The hub joins a servo motor's rotor to its hollow shaft and carries a slipping brake wheel and a code ring. It turns at up to 3,030 rpm. Heights start at the rotor's lower face.

- Shaft: 24.04 mm across, from −2 to 25.
- Rotor: bore 38, outside 47, height 21.
- Brake stack: wave spring from 23.5 to 27.5, bore 35, outside 45.4, 450 N; then a 1 mm friction washer, a 2 mm brake wheel, another washer, and a 35 mm circlip, 1.5 thick. The wheel slips at 2.5 N·m; the washers must not turn on the hub.
- Code ring: bore 35, from 33.5 to 37.5, locked by an M2.5 set screw at 35.5.
- Inside: a bearing 26 across and 5 wide, from 32 to 37, which must be free to slide. It centres a tube standing in the shaft.

Some brake grease is present. Make 12,000 a year.

Every surface is round and concentric except the keying, so the hub is turned from free-cutting bar and its bore reamed. The 24 mm bore takes the shaft with 0.04 mm of press. The rotor's seat is 37.94 mm, which leaves a thin film for bonding.

Above the rotor a collar 45.4 mm across and 2.5 thick backs the wave spring. It stays inside the rotor's 47 mm, clear of the pole faces. The brake stack sits on a 34.96 mm diameter and ends at a circlip groove 33 mm across.

Two flats, 32.6 mm apart, key the friction washers. Slip then happens only between washers and brake wheel, never on the spring or the circlip. One flat also takes the code ring's set screw.

The pocket for the tube's bearing is 0.8 mm deeper than the bearing's lower face, so the bearing can float. Its 26 mm bore is held to H7, 0 to 0.021 mm over size, so that the bearing slides. Under the set screw 16.3 − 13 = 3.3 mm of wall remains, which keeps the screw from denting the pocket.

The model, in CadQuery:

```python
"""Large rotor hub. The rotor's lower face lies at Z = -15."""

import cadquery as cq

seat_r = 12.5  # hollow shaft
stack, stack_top, rotor_r, hub_r = -15, 6, 23.5, 19  # motor
star, star_t, star_seat_r, friction_t, clip_groove_r, clip_t = 13.5, 2, 17.5, 1, 16.5, 1.5  # brake
CLIP_PLAY = 0.1
POLE_CLEAR = 1.1  # the hub's shoulder ends this far inside the rotor's pole faces
GLUE = 0.03
SLIP = 0.02
drag_width, drag_room = 5, 4
steady_bearing_r, steady_bearing_w = 13, 5
CODE_RING_T = 2
PLATE_T = 2.5
BOARD_GAP = 3
SENSOR_GAP = 1.5

clip = star + star_t + friction_t
drag_seat = star - friction_t - drag_room
flat_r, flats = clip_groove_r - 0.2, drag_seat + 1.5
plate = clip + clip_t + 3
board = plate + PLATE_T + BOARD_GAP
ring_top = board - SENSOR_GAP
hub_top = ring_top - CODE_RING_T - 0.5
steady_z = hub_top - 0.5 - steady_bearing_w
hub_seat_r = seat_r - 0.5
drag_r = star_seat_r + 0.2 + drag_width


def broken(points, edge=0.3):
    """A counterclockwise outline (r, z) with its square outside corners chamfered; a third number is that corner's own chamfer."""
    outline = []
    for before, corner, after in zip(points[-1:] + points[:-1], points, points[1:] + points[:1]):
        at = cq.Vector(*corner[:2])
        u, v = (at - cq.Vector(*before[:2])).normalized(), (cq.Vector(*after[:2]) - at).normalized()
        square = u.cross(v).z > 0.99
        size = corner[2] if len(corner) > 2 else edge * square
        outline += [(p.x, p.y) for p in ((at - u * size, at + v * size) if size else (at,))]
    return outline


collar, seat, land, pocket = drag_r, star_seat_r - SLIP, clip + clip_t, steady_z - 0.8  # the tube's bearing floats in its pocket
rotor_hub_outline = broken([
    (hub_seat_r, stack - 2, 0.2), (hub_r - GLUE, stack - 2, 0.5), (hub_r - GLUE, stack_top), (collar, stack_top, collar - rotor_r + POLE_CLEAR),
    (collar, drag_seat), (seat, drag_seat), (seat, clip - CLIP_PLAY, 0), (clip_groove_r, clip - CLIP_PLAY), (clip_groove_r, land),  # groove to DIN 471
    (seat, land, 0), (seat, hub_top), (steady_bearing_r, hub_top), (steady_bearing_r, pocket), (hub_seat_r, pocket, 0)])

piece = cq.Workplane("XZ").polyline(rotor_hub_outline).close().revolve(360, (0, 0, 0), (0, 1, 0))

flat_cuts = (
    cq.Workplane("XY", origin=(0, 0, flats))
    .pushPoints([(side * (flat_r + 2), 0) for side in (1, -1)])
    .rect(4, star_seat_r)
    .extrude(hub_top)
)

result = piece.cut(flat_cuts)
```
